One gripper of our inspection robot is tilted by a small motor with a steel lead screw, 6 mm with 1 mm pitch. The screw needs something to push on.

The gripper's bracket is of anodised aluminium and has two parallel arms, each 8 mm thick, with 26.2 mm between them. Both are bored 14 mm on a common axis. The screw passes midway between the arms, at right angles to that axis, and must be free to come out on the far side. It pushes or pulls with 660 N, and with 800 N at most, where the motor's current is limited.

As the gripper tilts 10.5° either way, the angle between screw and arms changes, so the joint has to turn under load. It moves slowly and often stands still for minutes while loaded. Grease is allowed; it lives outdoors. We build five robots a year with one each.

One round bar can be both nut and pivot: it turns in the arms' bores, and the screw runs through a thread across its middle.

The bar is 13.96 mm in diameter, 0.04 mm under the bores, and 42 mm long, so that it ends 0.1 mm inside each arm's outer face. The screw itself keeps it from wandering out. Each arm takes at most 400 N on about 8 x 14 mm, or 3.6 MPa, which suits slow turning.

The M6 thread goes right through and gives 14 turns of engagement. The screw bends the bar with 400 N × 17 mm = 6.8 N m at the cross hole. That comes to some 70 MPa in what is left of the section.

Phosphor bronze runs well on the steel screw and, with grease, in the arms, and does not rust. In the wet it would corrode the aluminium wherever the anodising is worn, so the bores must be kept greased. The bar is turned, then drilled and tapped across.

CAD program (OpenSCAD, mm):

```openscad
// Rocker nut.

$fn = 96;

LEAD_IN = 0.5;  // chamfer of seats and shaft ends
RUN = 0.04;     // running clearance
FLOAT = 0.1;    // end play
ROCKER_SHAFT_D = 6;
SADDLE = 24;
ROCKER_NUT_D = 14;

FORK_Y = SADDLE / 2 + 1 + FLOAT;
FORK_T = 8;

r = (ROCKER_NUT_D - RUN) / 2;
end = FORK_Y + FORK_T - FLOAT;
eps = 0.01;

difference() {
    rotate_extrude()
        polygon([
            [0, -end],
            [r - LEAD_IN, -end],
            [r, -end + LEAD_IN],
            [r, end - LEAD_IN],
            [r - LEAD_IN, end],
            [0, end]
        ]);
    rotate([0, 90, 0])
        cylinder(d = ROCKER_SHAFT_D, h = 2 * (r + eps), center = true);  // M6
}
```
